A two-bladed carbon propeller is clamped to an engine's crankshaft flange by six bolts. This part goes under the bolt heads and keeps them from crushing the hub.
- Hub: 60 mm across, flat outer face.
- Bolts: six M5 cap screws, 40 mm long, equally spaced on a 36 mm circle; heads 8.5 mm across. The hub is 24 mm thick, and the threads in the flange need at least 10 mm of engagement.
- A 10 mm pilot on the crankshaft passes through the hub and stands 6.8 mm proud of its face.
- Torque: 7 N m peak, with the pulses of a two-cylinder four-stroke, at 7,000 rpm.
- Outdoors, near the exhaust.

Six separate washers would each press on a small ring of carbon; one plate spreads the clamp over most of the hub. It is 50 mm across, inside the hub's 60, and leaves 2.75 mm outside each bolt head.

Thickness is limited by the screws: 40 less the 24 mm hub leaves 16, and a stock 4.76 mm plate keeps 11.2 mm of thread in the flange. 6061-T6 is stiff enough at that thickness and adds little to the spinning mass. Torque is no burden, since 7 N m on an 18 mm radius is 65 N a bolt.

The part is flat, so it's laser-cut and then tumbled to take off the edges. That leaves it bare, and bare aluminium clamped against carbon corrodes once rain gets between them. So after tumbling it is anodised all over, about 20 µm thick, and sealed. About half of the coat grows outward, which narrows each hole by some 0.02 mm; the holes have room for that. The 10.4 mm bore and 5.5 mm holes have clearance because the pilot centres the propeller, and this plate needn't.

The model, in build123d:

```python
"""Propeller washer. After tumbling it is anodised, 0.02 mm thick, and sealed, because it is clamped against carbon."""

import math
from build123d import *

CLEAR = {3: 3.4, 4: 4.5, 5: 5.5, 6: 6.6, 10: 10.2, 12: 12.2}
PROP_PCD = 36
PROP_PILOT = 10
PROP_WASHER = (50, 4.76)


def sin(a): return math.sin(math.radians(a))


def cos(a): return math.cos(math.radians(a))


def circle_of(count, r, first=0): return [(r * cos(first + 360 * k / count), r * sin(first + 360 * k / count)) for k in range(count)]


PROP_BOLTS = circle_of(6, PROP_PCD / 2)

with BuildPart() as washer:
    with BuildSketch():
        Circle(PROP_WASHER[0] / 2)
        Circle(PROP_PILOT / 2 + 0.2, mode=Mode.SUBTRACT)
        with Locations(*PROP_BOLTS):
            Circle(CLEAR[5] / 2, mode=Mode.SUBTRACT)
    extrude(amount=PROP_WASHER[1])

result = washer.part
```
